The barrel joins a robot's foot to its first drive, whose mounting face is the datum. The drive is 135 mm round and stands upward, with a 76 mm spigot reaching 5 mm down, twelve M6 threads on an 88 mm circle from 15°, a 5 mm pin on that circle at 180°, and leads passing just outside the spigot at 90° (10 mm wide) and 270° (7 mm); 10.2 mm below the datum lies the foot's 146 mm face, with a 110 mm bore, eight M6 clearance holes on a 122 mm circle from 22.5° and a 6 mm pin at 45°. The next link, also 146 mm round, turns with its edge 83 mm above the datum, where a 135 × 140 × 3.5 mm lip seal must sit; the load is 520 N m of twist and 550 N m of tipping, and the need is 300 a year.

Drive, seal and foot must share one axis, so the barrel is turned from 6061-T6.

An 8 mm web with a 76 mm bore takes the drive. Its twelve M6 screws come from below and hold 12 × 12 kN × 0.15 × 44 mm = 950 N m by friction, against 520. Two notches in the bore let the leads through. Under the web the bore is 102 mm, which clears the screw heads, since they reach out to 98 mm.

The pocket above is 136 mm wide, 0.5 mm clear of the drive all round. Its wall is 3.5 mm at the 143 mm waist and 3 mm at the seal's seat. The rim ends at 82.5 mm, leaving a 0.5 mm seam.

Below, a 5 mm spigot centres in the foot. The eight M6 threads run through 10.2 mm of metal; tipping adds only 4 × 550 N m / (8 × 122 mm) = 2.3 kN to the most loaded screw.

The model, in CadQuery:

```python
"""Base barrel."""

import cadquery as cq

SHOULDER_HEIGHT = 357.2
SLIP = 0.08
LEAD = 0.5  # lead-in chamfer
EASE = 0.3  # edge break
SEAM = 0.5  # between links that turn on each other
CLEARANCE = 6.6  # M6
SEAM_SEAL = (2.5, 3.5)
HEAD_NOTCH = 8
LEADS_NOTCH = 12

OUTER = 135  # diameter of housing and output disc
WEB = 8  # the link's wall that it is screwed to
PILOT = 76
MOUNT_CIRCLE = 88
MOUNT_DOWEL = 5
FRONT = 101
SKIRT = 18  # how far the next link reaches over the disc
MOUTH = FRONT - SKIRT - SEAM

BASE_D = 146
SHOULDER_NECK = 129
FOOT_H = 117
FOOT_PILOT = 110
FOOT_CIRCLE = 122
FOOT_SCREW = 6
FOOT_DOWEL = 6  # sets the barrel's angle on the foot, and with it the drive's
STEP_R = 12  # the soft steps between collar and waist
BASE_WAIST = 143
BASE_BARREL_END = FOOT_H - (SHOULDER_HEIGHT - SHOULDER_NECK - FRONT)

# radii and heights of the section
collar, waist = BASE_D / 2, BASE_WAIST / 2
spigot, spigot_bore = (FOOT_PILOT - SLIP) / 2, (FOOT_PILOT - 8) / 2
spigot_end = BASE_BARREL_END - 5
rim_seat, bore, pilot = OUTER / 2 + SEAM_SEAL[0], (OUTER + 1) / 2, PILOT / 2
seat = MOUTH - SEAM_SEAL[1]

barrel = (
    cq.Workplane("XZ")
    .polyline([
        (spigot_bore, -WEB),
        (spigot_bore, spigot_end + EASE), (spigot_bore + EASE, spigot_end),
        (spigot - LEAD, spigot_end), (spigot, spigot_end + LEAD),
        (spigot, BASE_BARREL_END),
        (collar - LEAD, BASE_BARREL_END), (collar, BASE_BARREL_END + LEAD),
        (collar, -5), (waist, 3), (waist, 60), (collar, 69),
        (collar, MOUTH - EASE), (collar - EASE, MOUTH),
        # from the mouth down to the web's back
        (rim_seat + LEAD, MOUTH), (rim_seat, MOUTH - LEAD),
        (rim_seat, seat),
        (bore + EASE, seat), (bore, seat - EASE),
        (bore, 0),
        (pilot + LEAD, 0), (pilot, -LEAD),
        (pilot, -WEB + EASE), (pilot + EASE, -WEB),
    ])
    .close()
    .revolve(360, (0, 0, 0), (0, 1, 0))
)

# the soft steps at both ends of the waist
barrel = (
    barrel.edges("%CIRCLE")
    .filter(lambda e: e.radius() > waist - 0.1 and -6 < e.Center().z < 70)
    .fillet(STEP_R)
)

# In the web that a cartridge is screwed to. The cartridge's leads lie in two notches of the pilot bore.
mount_holes = (
    cq.Workplane("XY", origin=(0, 0, BASE_BARREL_END))
    .polarArray(MOUNT_CIRCLE / 2, 15, 360, 12).circle(CLEARANCE / 2)
    .moveTo(-MOUNT_CIRCLE / 2, 0).circle((MOUNT_DOWEL + 0.1) / 2)
    .moveTo(0, (PILOT + 4) / 2).circle(LEADS_NOTCH / 2)
    .moveTo(0, -(PILOT + 6) / 2).circle(HEAD_NOTCH / 2)
    .extrude(-BASE_BARREL_END)
)

foot_holes = (
    cq.Workplane("XY", origin=(0, 0, BASE_BARREL_END))
    .polarArray(FOOT_CIRCLE / 2, 22.5, 360, 8).circle(FOOT_SCREW / 2)
    .polarArray(FOOT_CIRCLE / 2, 45, 360, 1).circle(FOOT_DOWEL / 2)
    .extrude(-BASE_BARREL_END)
)

result = barrel.cut(mount_holes).cut(foot_holes)
```
